A drone's rotor arm, a thin aluminium tube of 30 mm, runs midway between two laminate plates whose inner faces are 40 mm apart. We need the piece that fills the space between tube and plate; two of them, face to face, hold the tube at one place. Measured from the tube's axis, both plates have 3.4 mm holes at 18.5 mm to either side and a 4.1 mm hole on the centre line. The tube has matching 4.1 mm holes at most places. The arm's bending moment must pass lengthwise from tube to plate here without squeezing the laminate hard. Across the tube, the worst place carries 410 N upward. It gets wet with spray and rinse water. Each drone has 32, so 3,200 a year.

Grip alone would depend on tight bolts, and the laminate must not be squeezed hard. A 4 mm dowel pressed into the middle of each half does the job instead: it stands out into the plate at one end and, where the tube has a hole, into the tube at the other. The M3 bolts just pass through.

I mill the half from 6061 flat bar, 8 mm thick along the tube. It is 44 mm wide, which leaves 1.8 mm of metal on each side of the 3.4 mm bolt holes. Under the tube 5 mm remain, enough length to hold the dowel. The parting face stops 0.4 mm short of the tube's axis, so a pair has a 0.8 mm gap and closes on the tube before the halves meet. The bore has a 0.5 mm lead-in at both ends. Because the piece is symmetrical, one part serves above and below.

The part in build123d (millimetres):

```python
"""Arm clamp. Its dowel stands in the plate and, where the arm has a hole for it, in the arm."""

from build123d import *

CLEAR = {3: 3.4, 4: 4.5, 5: 5.5}  # ISO 273 clearance holes
LEAD = 0.5  # lead-in chamfer of bores and spigots
SPLIT = 0.8  # closing gap between two clamp halves
DOWEL_D = 4
ARM_D = 30
HUB_GAP = 40
CLAMP_W, CLAMP_T, CLAMP_BOLTS = 44, 8, 37
UNDER = (Align.CENTER, Align.CENTER, Align.MAX)
X = Vector(1, 0, 0)
SIDES = (1, -1)


def facing(origin, way):
    """The place at origin whose z points that way."""
    return Location(Plane(origin, z_dir=way))


def bore(at, out, d, depth, lead=LEAD):
    """The room of a hole whose mouth lies at that point and looks along out, with a lead-in."""
    with BuildPart() as room:
        with Locations(facing(at, out)):
            Cylinder(d / 2, depth, align=UNDER)
            if lead:
                Cone(d / 2, d / 2 + lead, lead, align=UNDER)
    return room.part


def clamp_outline(d, width, height, tail=0):
    with BuildSketch() as outline:
        with Locations((-tail / 2, -SPLIT / 2)):
            Rectangle(width + tail, height - SPLIT / 2, align=(Align.CENTER, Align.MAX))
        fillet(outline.vertices(), 1)
        Circle(d / 2, mode=Mode.SUBTRACT)
    return outline.sketch


outline = clamp_outline(ARM_D, CLAMP_W, HUB_GAP / 2)
d = ARM_D
thick = CLAMP_T
holes = [(0, DOWEL_D), *[(s * CLAMP_BOLTS / 2, CLEAR[3]) for s in SIDES]]

with BuildPart() as half:
    with BuildSketch(Plane.YZ):
        add(outline)
    extrude(amount=thick / 2, both=True)
    add([bore((s * thick / 2, 0, 0), X * s, d, thick) for s in SIDES], mode=Mode.SUBTRACT)
    for y, hole in holes:
        with Locations((0, y)):
            Hole(hole / 2)

result = half.part
```
